A quadcopter's video aerial stands at its tail, where it is often hit. This part holds it. Datum: the tail screw's axis at the underside of the main plate.

- It is clamped between that underside and a circuit board 4 mm below, round a post on the screw. The post is 4 mm across but only 3.7 mm long, so that the screw clamps this part and not the post.
- The plate is 2.5 mm thick. Plate and board both end about 2 mm behind the axis.
- The aerial is a 2.8 mm stem with a 16 mm head, 2.1 g in all. It must rise aft at 51°, clear of the plate.
- Its cable leaves the stem's lower end and runs forward below.
- It pushes in and pulls out by hand, without tools, and stays in during flight. A 30 g knock puts 0.6 N on it, some 30 mm out.

We need 2,000 a year.

A slanted bore on a flat foot would need slides in a mould. At 2,000 a year, sintered PA12 avoids them, and it is springy enough to grip.

- **Foot:** 4 mm thick, to fill the space between plate and board, with a 4.3 mm hole for the post.
- **Tube:** 6 mm across and 9.5 mm long, leaning at 51°. Its mouth is 14.8 mm behind the screw, well clear of the plate.
- **Grip:** only a 1.5 mm band holds the stem, behind a 1 mm lead-in. That band is reamed to 2.7 mm, 0.1 mm under the stem, because a sintered bore isn't accurate enough for a push fit. The program draws the band at 2.4 mm, for sintering. Drawn at 2.7 mm, a band that sinters 0.2 mm wide would be looser than the stem, with nothing left to ream; from 2.4 mm it still leaves 0.1 mm.
- **Spring:** a 1.2 mm slit underneath lets the tube open. Behind the band the bore widens to 3.8 mm, so the wall there is a flexible 1.1 mm.
- **Guide:** the inner end narrows to 3 mm and steadies the stem against side knocks. It is open for the cable.

CAD program (CadQuery, mm):

```python
"""Antenna socket. Clamped between plate and circuit board, round the tail post.

The datum, the tail screw's axis at the plate's underside, is at (0, 60, 22); y points aft and z up.
"""

import math
import cadquery as cq

PLATE_TOP, PLATE_T = 24.5, 2.5
PLATE_UNDER = PLATE_TOP - PLATE_T
TAIL_Y = 60
ENTRY = 0.5
POST_D, POST_H = 4, 4     # POST_H is the gap between plate and board; the tail post itself is 3.7 long
MOUTH_Y, MOUTH_Z, ANTENNA_RISE = 74.8, 25.3, 51
SOCKET_D = 6
SOCKET_L = 9.5
SOCKET_SLIT = 1.2
SOCKET_GRIP = 0.1
SOCKET_REAM = 0.3     # the band is sintered so much under its reamed size, as it may come out 0.2 wide
STEM_D = 2.8
SOCKET_BAND, SOCKET_RELIEF, SOCKET_GUIDE = 2.5, (3.8, 5), 3     # a short reamed band grips the stem, the wall behind it is thinned
SOCKET_PLAN = [(2.6, 56.6, 2.5), (5.4, 62.5, 3), (3, 67, 4), (3, 70, 0)]


def polar(r, angle):
    return r * math.cos(math.radians(angle)), r * math.sin(math.radians(angle))


def both_sides(half):
    """The corners of a half, and those of its mirror image."""
    return [*half, *((-x, *rest) for x, *rest in reversed(half) if x)]


ANTENNA = cq.Plane(origin=(0, MOUTH_Y, MOUTH_Z), xDir=(1, 0, 0), normal=(0, *polar(1, ANTENNA_RISE)))

socket = (
    cq.Workplane("XY", origin=(0, 0, PLATE_UNDER))
    .polyline([(x, y) for x, y, _ in both_sides(SOCKET_PLAN)])
    .close()
    .extrude(-POST_H)
)
for _, corner_y, radius in SOCKET_PLAN:
    if radius:
        socket = socket.edges("|Z").filter(lambda e: abs(e.Center().y - corner_y) < 0.01).fillet(radius)

post = cq.Workplane("XY", origin=(0, TAIL_Y, PLATE_UNDER)).circle(POST_D / 2 + 0.15).extrude(-POST_H)
barrel = cq.Workplane(ANTENNA).circle(SOCKET_D / 2).extrude(-SOCKET_L)
socket = socket.cut(post).union(barrel)

band, relief, guide, deep = (STEM_D - SOCKET_GRIP) / 2, SOCKET_RELIEF[0] / 2, SOCKET_GUIDE / 2, -SOCKET_BAND - SOCKET_RELIEF[1]
raw = band - SOCKET_REAM / 2     # the band as sintered
bore = (
    cq.Workplane("XZ")
    .polyline([
        (0, 0), (band + ENTRY, 0), (band, -2 * ENTRY), (raw, -2 * ENTRY), (raw, -SOCKET_BAND), (band, -SOCKET_BAND),
        (relief, -SOCKET_BAND - ENTRY), (relief, deep + ENTRY), (guide, deep),
        (guide, -2 * SOCKET_L), (0, -2 * SOCKET_L),
    ])
    .close()
    .revolve(360, (0, 0, 0), (0, 1, 0))
)
slit = (
    cq.Workplane(ANTENNA)
    .center(0, SOCKET_D / 2)
    .rect(SOCKET_SLIT, SOCKET_D)
    .extrude(-2 * SOCKET_L)
)

result = socket.cut(bore.val().moved(cq.Location(ANTENNA))).cut(slit)
```
